Design the deck of a slewing turret for a rock breaker. Positions count from the slewing axis.

- Underneath: the outer ring of a slewing bearing, 990 mm outside, 856 mm bore, 80 mm thick, with 32 holes of 22 mm on a 932 mm circle. The deck must centre in its bore.
- On top: two upright cheeks, 30 mm thick, with inner faces 276 mm each side of the middle, are welded on.
- Slew drive: axis 285 mm behind the centre, spigot 180 mm, ten M16 bolts on a 254 mm circle.
- Centre: a rotary union with a foot 210 mm long must lift out. Its driver plates take four M12 bolts on a 244 mm circle.
- The bearing's teeth, at 350 mm radius, must be seen and greased from above, under a bolted lid.
- Load: 267 kNm of tilting moment.
- 40 a year, outdoors.

Everything on the turret meets here, so one thick disc of S355 serves as bearing seat, drive mount and weld base. It is flame-cut at 990 mm, the same as the ring.

The cheeks' welds will pull it out of flat, so the seat is milled and the threads are cut after welding. Milling leaves 38 mm at the seat and a land 2 mm proud, 855.4 mm across, which centres in the 856 mm bore.

The ring's 32 holes are tapped M20, so no nuts stand on the deck. An M20 x 120 bolt through the ring and an 8 mm washer leaves 32 mm in the thread. The moment puts 4 x 267 / (32 x 0.932) = 36 kN on the worst bolt.

The centre hole is 214 mm, to pass the union's foot. A 70 mm hole over the teeth has two M12 threads for its lid.

CAD program (build123d, mm):

```python
"""Turret plate."""

from build123d import *

FACING = 2  # taken off the ring's seat after welding
RING_D = 990
RACE_R = 426
RACE_GAP = 4
REGISTER_D = 2 * RACE_R + RACE_GAP - 0.6  # centres the turret in the outer ring
OUTER_BOLTS = 32
OUTER_BOLT_R = 466
MODULE = 10
RING_TEETH = 70
PINION_TEETH = 13
DRIVE_X = -MODULE * (RING_TEETH - PINION_TEETH) / 2
DRIVE_SPIGOT = 180
DRIVE_BOLTS = 10
DRIVE_BOLT_R = 127
UNION_HOLE = 214
DRIVER_BOLT_R = 122
HATCH_ANGLE = 145
HATCH_HOLE = 70
HATCH_BOLT_X = 52
PLATE_T = 40 - FACING
CUT = Mode.SUBTRACT


def polar(radius, count, start=0.0):
    return [Rot(0, 0, start + 360 * k / count) * Pos(radius, 0) for k in range(count)]


def ring_plate(outside, bore, thickness, holes=(), hole=0):
    with BuildPart() as part:
        with BuildSketch():
            Circle(outside / 2)
            Circle(bore / 2, mode=CUT)
            if holes:
                with Locations(*holes):
                    Circle(hole / 2, mode=CUT)
        extrude(amount=thickness)
    return part.part


OUTER_HOLES = polar(OUTER_BOLT_R, OUTER_BOLTS, 180 / OUTER_BOLTS)
DRIVE_HOLES = polar(DRIVE_BOLT_R, DRIVE_BOLTS, 180 / DRIVE_BOLTS)
DRIVER_HOLES = polar(DRIVER_BOLT_R, 4, 45)
HATCH = Pos(polar(MODULE * RING_TEETH / 2, 1, HATCH_ANGLE)[0].position)
HATCH_HOLES = [Pos(x, 0) for x in (-HATCH_BOLT_X, HATCH_BOLT_X)]

with BuildPart() as part:
    add(ring_plate(RING_D, UNION_HOLE, PLATE_T, OUTER_HOLES, 20))  # tapped for the outer ring
    with BuildSketch():
        Circle(REGISTER_D / 2)
        Circle(UNION_HOLE / 2, mode=CUT)
    extrude(amount=-FACING)
    with Locations((DRIVE_X, 0)):
        Hole(DRIVE_SPIGOT / 2)
        with Locations(*DRIVE_HOLES):
            Hole(16 / 2)
    with Locations(HATCH):
        Hole(HATCH_HOLE / 2)
    with Locations(*DRIVER_HOLES, *[HATCH * at for at in HATCH_HOLES]):
        Hole(12 / 2)

result = part.part
```
